A conveyor's driven roller turns on a fixed axle, which is screwed endwise to a seat in the side rail. This part is that seat.

- The rail's web is 5.7 mm thick with a 40.7 mm round hole. The axle passes it at 4.23 degrees from square.
- Measured along the axle from the bed's middle, the web lies from 624.0 to 629.7 mm. The axle's end face must seat at 620 mm.
- The axle's end is 25 mm in diameter with a 0.5 mm chamfer, and has an M12 thread 24 mm deep.
- The screw is M12 × 40, class 10.9, tightened to 110 N m over a 2.5 mm washer. At least 18 mm of its thread must engage.
- The joint carries 4.2 kN across the axle, 14 mm from the seat.
- It must stay fixed to the web when the axle is changed. 200 a year.

A plain round boss can be welded in at the axle's angle, so the axle seats square although the web doesn't. I turn it from S235 bright bar, which welds well, and face both ends. The faces are masked when the frame is coated, because paint under the screw would creep.

At 40 mm diameter, tilted through the web, it needs a 40.5 mm hole, so it enters the 40.7 mm one. It is 18 mm long: 4 mm stands inside the web to reach the seat and 8.3 mm outside, which leaves an edge to weld on both sides. The screw then has 40 - 18 - 2.5 = 19.5 mm in the axle.

The bore is 12.5 mm. The screw clamps with about 46 kN, which puts 140 MPa on the ring of contact, below yield. At a friction of 0.15 the face holds 6.9 kN against 4.2.

The model, in CadQuery:

```python
"""Axle boss. A jig bar holds it on the skew while it is welded into the side rail, so that the drive axle seats square on it.

The seat is at z = 0, which lies 620 mm along the axle from the bed's middle; z points outward.
"""

import cadquery as cq

BOSS_D = 40
BOSS_L = 18
BOSS_BORE = 12.5
LEAD_IN = 1


def ring(outside, bore, height):
    return cq.Workplane("XY").circle(outside / 2).circle(bore / 2).extrude(height)


result = (
    ring(BOSS_D, BOSS_BORE, BOSS_L)
    .edges("%CIRCLE")
    .edges(cq.selectors.RadiusNthSelector(-1))
    .chamfer(LEAD_IN / 2)
)
```
